Needed at 60,000 a year, this is the first driving gear of a mains-powered auger drive, on the end of a rotor that turns at 500 rpm in either direction. The rotor shaft's end is hardened steel, 3.012 mm across and 5.6 mm long, and stops at a shoulder. The mating wheel is acetal with 38 teeth of module 0.6, shifted by -0.3, at 15 mm centres; its face lies 0.7 to 5.7 mm forward of that shoulder. The gear is already on the shaft when the motor is fitted, so it must pass through a 9.08 mm hole in the gearbox. A jam can put an estimated 128 Nmm on it for ten minutes. It runs in grease that is never renewed.

At 15 mm centres and module 0.6, a 38-tooth wheel needs a 12-tooth partner. Unshifted, 12 teeth would be undercut at the root; a shift of +0.3 module just prevents it. The tips then stand 8.76 mm across and pass the 9.08 mm hole with 0.16 mm to spare all round.

Tooth load is small: 128/3.6 = 36 N, or 36/(4.9 x 0.6 x 0.4) = 31 MPa at the root with a form factor of 0.4. The material is chosen for the press fit and for wear at 500 rpm, so the pinion is hobbed from 16MnCr5 and case-hardened.

A plain 3 mm bore grips the shaft by 0.012 mm. There are 1.5 mm of steel under the roots, so the fit presses with roughly 300 MPa. At a friction of 0.1 that holds 0.1 x 300 x π x 3² x 5.6/2 = 2,400 Nmm, so no key or flat is needed. The length of 5.6 mm fills the shaft's end and covers 4.9 mm of the wheel.

The part in FreeCAD (millimetres):

```python
"""Motor pinion."""

import FreeCAD as App
import Part
from FreeCAD import Vector
from math import acos, atan2, cos, degrees, pi, radians, sin, tan


def polar(r, angle):
    return Vector(r * cos(radians(angle)), r * sin(radians(angle)), 0)


def bearing(a, b):
    return degrees(atan2(b.y - a.y, b.x - a.x))


MESHES = [(0.6, 12, 38), (0.6, 12, 40), (0.7, 12, 43), (0.8, 13, 54), (1.5, 11, 35)]
PRESSURE_ANGLE, SHIFT = 20, 0.3
BACKLASH = 0.06
PINION_W = 5.6
PINION_BORE = 3


def involute(module, teeth, shift=0, thin=0):
    """A spur gear's outline with a tooth on +X; thin is taken off each tooth's thickness."""
    alpha, pitch = radians(PRESSURE_ANGLE), module * teeth / 2
    base, tip, root = pitch * cos(alpha), pitch + module * (1 + shift), pitch - module * (1.25 - shift)

    def flank(r, side):
        a = acos(min(1, base / r))
        return polar(r, side * degrees((pi / 2 + 2 * shift * tan(alpha) - thin / module) / teeth + tan(alpha) - alpha - tan(a) + a))

    foot = root
    for _ in range(8):  # the root is one full radius, tangent to both flanks at their feet
        gap = pi / teeth - radians(bearing(Vector(), flank(foot, 1)))
        lean = gap + acos(min(1, base / foot))
        foot = (root + foot * sin(gap) * (1 - sin(lean)) / cos(lean)) / cos(gap)
    start = max(base, foot)
    radii = [start + (tip - start) * (k / 4) ** 1.5 for k in range(5)]
    tooth = []
    for side in (-1, 1):
        curve = Part.BSplineCurve()
        curve.interpolate([flank(r, side) for r in radii])
        tooth.append(curve.toShape())
        if start > foot:
            tooth.append(Part.LineSegment(flank(foot, side), flank(start, side)).toShape())
    tooth.append(Part.Arc(flank(tip, -1), Vector(tip, 0, 0), flank(tip, 1)).toShape())
    next_foot = polar(foot, 360 / teeth + bearing(Vector(), flank(foot, -1)))
    tooth.append(Part.Arc(flank(foot, 1), polar(root, 180 / teeth), next_foot).toShape())
    edges = [edge.rotated(Vector(), Vector(0, 0, 1), 360 * k / teeth) for k in range(teeth) for edge in tooth]
    return Part.Face(Part.Wire(Part.sortEdges(edges)[0]))


def pinion_outline(mesh):
    module, teeth, _ = MESHES[mesh]
    return involute(module, teeth, SHIFT, BACKLASH * module)


pinion = pinion_outline(0).extrude(Vector(0, 0, PINION_W))
pinion = pinion.cut(Part.makeCylinder(PINION_BORE / 2, PINION_W + 2, Vector(0, 0, -1)))

result = pinion
Part.show(result)
```
